Design the sheet for the fixed iron of a two-phase stepper motor with 1.8 degree steps. Thirty-five of these and one end sheet make a stack 18 mm long, so we need 1,050,000 a year. The sheets must hold together as a firm stack before they are wound.

All places are from the motor's axis. Inside turns a rotor of 34.84 mm with 50 teeth, 0.08 mm from the iron. Eight coils are wound in place, each seven layers of seven turns of wire, 0.54 mm over the enamel, on 1 mm of insulation. The winding needle needs a 2 mm passage.

The outside follows the motor's 56.4 mm square, but must clear four 8.5 mm screw heads on a 47.14 mm square. Four M3 screws pass at (24.8, -15.6) mm and every quarter turn. Covers at both ends centre in the bore.

Over a million sheets a year means a progressive die, and 36 sheets in 18 mm means 0.5 mm electrical steel. M400-50A is a standard grade of that thickness.

Eight poles carry six teeth each, at the rotor's pitch of 7.2 degrees. The bore is honed to 35 mm in the finished stack, because the gap is only 0.08 mm. Sheets punched at the full 35 mm would leave nothing to hone, and honing them would widen the gap. So the die punches the bore at 34.9 mm, which leaves 0.05 mm a side for the hone. The end sheet is honed with the others, so its designer is asked to give it the same 34.9 mm. Each pole is 5.2 mm wide. Its flux splits in two behind it, so 2.6 mm of yoke would carry it; the yoke has 2.8.

Seven turns take 3.8 mm of the pole's length, between shoe backs at 19.6 mm and yoke flats at 25.4 mm, with 1 mm of insulation at each end. About 2 mm stays free between neighbouring coils, as wide as the slot's mouth.

Eight half-sheared pegs, 1.6 mm across and 0.02 mm larger than their pits, lock the stack. They sit behind the poles. The corners are cut back to 18.8 mm from the middle for the screw heads.

CAD program (CadQuery, mm):

```python
"""Stator lamination."""

import math
import cadquery as cq

SIDE = 56.4
LOBE = 18.8  # the corner reliefs begin this far from the middle
LOBE_R = 2.5
RELIEF_R = 5
TIE_AT = (24.8, -15.6)
TIE_HOLE_D = 3.4
SHEET_T = 0.5
POLES = 8
POLE_STEP = 360 / POLES
POLE_TEETH = 6
POLE_W = 5.2
BORE_D = 35  # honed in the finished stack
PUNCHED_BORE_D = BORE_D - 0.1  # leaves 0.05 a side for the hone
SHOE_BACK = 19.6  # from the axis to the flat backs of the pole shoes, whose necks are wider than the teeth that they feed
YOKE_IN = 25.4  # from the axis to the yoke's inner flats
SLOT_MOUTH = 2  # way for the winding needle
MOUTH_R = SHOE_BACK / math.cos(math.radians(POLE_STEP / 2))
SLOT_R = 1
GROOVE_W = 1.3  # between two teeth, which are 0.41 of the pitch wide
STATOR_GROOVE_DEPTH = 0.7
LOCK_D = 1.6  # half-sheared pegs that interlock the sheets
LOCK_H = 0.25
LOCK_GRIP = 0.02
STATOR_LOCK_R = 25.9
ROTOR_TEETH = 50
TOOTH_STEP = 360 / ROTOR_TEETH


def polar(radius, angle):
    return radius * math.cos(math.radians(angle)), radius * math.sin(math.radians(angle))


def lean(height, draft):
    return height * math.tan(math.radians(draft))


def tie_places(hand=1):
    """The four tie screws, seen from the front (1) or from the rear (-1)."""
    x, y = TIE_AT
    return [(u, hand * v) for u, v in ((x, y), (-y, x), (-x, -y), (y, -x))]


def reach(edge):
    c = edge.Center()
    return max(abs(c.x), abs(c.y))


def body():
    """The square with its corners relieved for the mounting bolts."""
    return (
        cq.Workplane("XY")
        .rect(SIDE, 2 * LOBE)
        .extrude(SHEET_T)
        .union(cq.Workplane("XY").rect(2 * LOBE, SIDE).extrude(SHEET_T))
        .edges("|Z")
        .filter(lambda e: reach(e) < LOBE + 1)
        .fillet(RELIEF_R)
        .edges("|Z")
        .filter(lambda e: reach(e) > SIDE / 2 - 1)
        .fillet(LOBE_R)
    )


def winding_slot():
    """The winding slot between the pole on +x and the next one."""
    side, shoe, back = POLE_W / 2, SHOE_BACK, YOKE_IN
    points = [
        (shoe, lean(shoe, POLE_STEP / 2)),
        (shoe, side),
        (back, side),
        (back, lean(back, POLE_STEP / 2)),
    ]
    # the same flank on the next pole
    for x in (back, shoe):
        points.append(polar(math.hypot(x, side), POLE_STEP - math.degrees(math.atan2(side, x))))
    return cq.Workplane("XY").polyline(points).close().extrude(SHEET_T).edges("|Z").fillet(SLOT_R)


def bore(bore_d=BORE_D):
    """The bore, with the grooves between the teeth and the mouths of the slots."""
    grooves = [POLE_STEP * p + TOOTH_STEP * (k - (POLE_TEETH - 2) / 2) for p in range(POLES) for k in range(POLE_TEETH - 1)]
    groove_r = BORE_D / 2 - GROOVE_W + STATOR_GROOVE_DEPTH
    groove_places = [cq.Location((*polar(groove_r, a), 0), (0, 0, 1), a) for a in grooves]
    return (
        cq.Workplane("XY")
        .circle(bore_d / 2)
        .extrude(SHEET_T)
        .union(cq.Workplane("XY").pushPoints(groove_places).slot2D(2 * GROOVE_W, GROOVE_W).extrude(SHEET_T))
        .union(
            cq.Workplane("XY")
            .polarArray(MOUTH_R - 2, POLE_STEP / 2, 360, POLES)
            .rect(6, SLOT_MOUTH)
            .extrude(SHEET_T)
        )
    )


STATOR_LOCK_PLACES = [polar(STATOR_LOCK_R, POLE_STEP * k) for k in range(POLES)]


def stator_sheet():
    sheet = body().cut(bore(PUNCHED_BORE_D))
    slot = winding_slot()
    for k in range(POLES):
        sheet = sheet.cut(slot.rotate((0, 0, 0), (0, 0, 1), POLE_STEP * k))
    ties = cq.Workplane("XY").pushPoints(tie_places()).circle(TIE_HOLE_D / 2).extrude(SHEET_T)
    return sheet.cut(ties)


sockets = cq.Workplane("XY").pushPoints(STATOR_LOCK_PLACES).circle(LOCK_D / 2).extrude(LOCK_H)
pegs = (
    cq.Workplane("XY", origin=(0, 0, SHEET_T))
    .pushPoints(STATOR_LOCK_PLACES)
    .circle((LOCK_D + LOCK_GRIP) / 2)
    .extrude(LOCK_H)
)

result = stator_sheet().cut(sockets).union(pegs)
```
